Dry toppings such as nuts and crumbs wait in a small bin over an ice cream kiosk's serving place. An auger along the bottom pushes them out. This part forms the bin's sides and bottom.

Datum: the auger's axis; heights are measured from it.

- The auger has a 28.5 mm flight and turns at 60 rpm. It must sweep the bottom clean without rubbing.
- Flat stainless end plates, 1.5 mm thick, close both ends. Their facing sides are 104 mm apart.
- A loose lid covers the top, at height 190. It is 79 mm wide outside.
- Two bins hang side by side with their axes 80 mm apart, and each must come out on its own.
- It should hold at least 1.2 litres, for 80 portions.
- Toppings must slide down to the auger unaided.
- Direct food contact, washed by hand; no corners that trap crumbs.
- 400 a year.

The auger shapes the bottom. I give it a 15 mm inside radius about the axis, 0.75 mm clear of the flight, so little is left lying.

From there the sides rise at 21 degrees from vertical, steep enough for nuts and crumbs to slide; sticky toppings need a trial. At about 55 mm height the sides turn upright and run to 190 mm. The bin is 74 mm wide inside and 76 mm outside, so neighbours at 80 mm pitch pass with 4 mm between them. Their lids are wider and leave only 1 mm.

The section is about 13,300 mm², and over 104 mm that makes 1.38 litres before the auger takes its share.

Everything is one sheet of 304, 1 mm thick, laser-cut and folded, with its only seams at the end plates. These are welded on and the bin is then passivated. Inside, the sides meet the end plates square, and a weld with gaps would leave slits that hold crumbs. So I weld the full length of each seam, right through the 1 mm sheet, and have it smoothed inside; along the round bottom it must be flush, because the flight passes only 0.75 mm away. Square top edges could cut the hand that washes the bin, so I round them by 0.3 mm before folding. That leaves 0.4 mm of flat for the lid to rest on. The wide bottom radius leaves no crevice along the length, and thin sheet keeps the bin light to lift out.

CAD program (OpenSCAD, mm):

```openscad
// Bin trough.

$fn = 96;

T = 1.5;  // the end plates' thickness; the trough's own sheet is 1 thick
BIN_W = 76;
BIN_L = 110;
BIN_H = 190;
BIN_R = 15;
BIN_SLOPE = 21;
BIN_GAP = 4.5;
EDGE_BREAK = 0.3;  // the top edges are rounded by this before folding, for the hand that washes the bin

SHEET = 1;
KNEE_R = 1;  // inside radius of the bends between the upright walls and the slopes
eps = 0.01;

BIN_Y = [-BIN_L, -BIN_GAP - T];  // the trough's two ends; the auger's axis is the y axis, and y = 0 is the face of the kiosk's inner wall, 4.5 behind the back end plate

// The trough's inside, grown outwards by grow and open to the height top.
module bin_profile(grow, top) {
    half = BIN_W / 2 - SHEET + grow;
    knee_x = BIN_W / 2 - SHEET - KNEE_R;
    knee_z = knee_x / tan(BIN_SLOPE) - (BIN_R - KNEE_R) / sin(BIN_SLOPE);
    hull() {
        circle(r = BIN_R + grow, $fn = 360);
        for (side = [-1, 1])
            translate([side * knee_x, knee_z])
                circle(r = KNEE_R + grow);
        translate([-half, top - 1])
            square([2 * half, 1]);
    }
}

// welded to the end plates right through, over the full length, and smoothed inside; the beads are left out
module bin_trough() {
    translate([0, BIN_Y[1], 0])
        rotate([90, 0, 0])
            linear_extrude(height = BIN_Y[1] - BIN_Y[0])
                offset(r = EDGE_BREAK)
                    offset(delta = -EDGE_BREAK)
                        difference() {
                            bin_profile(SHEET, BIN_H);
                            bin_profile(0, BIN_H + eps);
                        }
}

bin_trough();
```
